A toothed belt drives the wrist of a robot arm and runs on the outside of the forearm. It needs a cover that keeps out coolant splash and takes knocks from passing loads.

Datum: the joint face, with the origin on the large pulley's axis and x toward the small one; in mm.
- Large pulley: 98.3 across its flanges, up to 39 above the face.
- Small pulley: at x 259.5, adjustable by 3 either way; the end screws of both pulleys stand 44 above the face.
- The forearm has ten M6 threads, all 77 from the line between x 0 and x 273: at x 30, 145 and 260 on both sides, two at 35 degrees either side of the −x direction round x 0, and two at 20 degrees either side of +x round x 273.
- A flat 1 mm gasket lies between.
- Number: 600 a year. It comes off for belt changes.

The cover is a deep, closed dome that must survive a knock, which rules out thin sheet. At 600 a year a die would not pay, so it is sand-cast in A356 over one core, with the joint face down.

The dome is 136 mm wide at its foot and 52 mm high, with 6 mm walls. Its inside height of 46 mm leaves about 2 mm over the pulleys' end screws. The sides lean in by 6 degrees so that the pattern draws. Beside the top of the large pulley there are still more than 8 mm free.

A flange 172 mm wide and 6 mm thick carries the ten 6.6 mm holes outside the dome, where a key reaches the screws. Only the joint face is milled, because the gasket needs it flat. The outer top edge is rounded to 9 mm.

The model, in CadQuery:

```python
"""Belt cover."""

import math
import cadquery as cq

FOREARM_LENGTH = 1248
CLEAR = {6: 6.6}  # ISO 273, medium
COVER_X, COVER_R, COVER_FLANGE, COVER_HEIGHT, COVER_WALL = (-FOREARM_LENGTH, -975), 86, 6, 52, 6
COVER_LENGTH, COVER_DOME, COVER_SCREW_R = COVER_X[1] - COVER_X[0], 136, 77


def polar(radius, angle):
    return radius * math.cos(math.radians(angle)), radius * math.sin(math.radians(angle))


def obround(d):
    return cq.Workplane("XY").center(COVER_LENGTH / 2, 0).slot2D(COVER_LENGTH + d, d)


COVER_HOLES = [polar(COVER_SCREW_R, a) for a in (145, 215)] + [(COVER_LENGTH + u, v) for u, v in (polar(COVER_SCREW_R, a) for a in (-20, 20))] + [(x, v * COVER_SCREW_R) for x in (30, 145, 260) for v in (-1, 1)]

room = (
    obround(COVER_DOME - 2 * COVER_WALL)
    .extrude(COVER_HEIGHT - COVER_WALL, taper=6)
    .faces(">Z").edges().fillet(4)
)

dome = (
    obround(COVER_DOME)
    .extrude(COVER_HEIGHT, taper=6)
    .faces(">Z").edges().fillet(9)
)

# Foot of the dome, where it meets the top of the flange
foot = cq.selectors.BoxSelector(
    (-COVER_SCREW_R, -COVER_SCREW_R, COVER_FLANGE - 0.1),
    (COVER_LENGTH + COVER_SCREW_R, COVER_SCREW_R, COVER_FLANGE + 0.1),
    boundingbox=True,
)

screw_holes = (
    cq.Workplane("XY")
    .pushPoints(COVER_HOLES)
    .circle(CLEAR[6] / 2)
    .extrude(COVER_FLANGE + 1)
)

cover = (
    obround(2 * COVER_R)
    .extrude(COVER_FLANGE, taper=3)
    .union(dome)
    .edges(foot).fillet(2)
    .cut(room)
    .cut(screw_holes)
)

result = cover
```
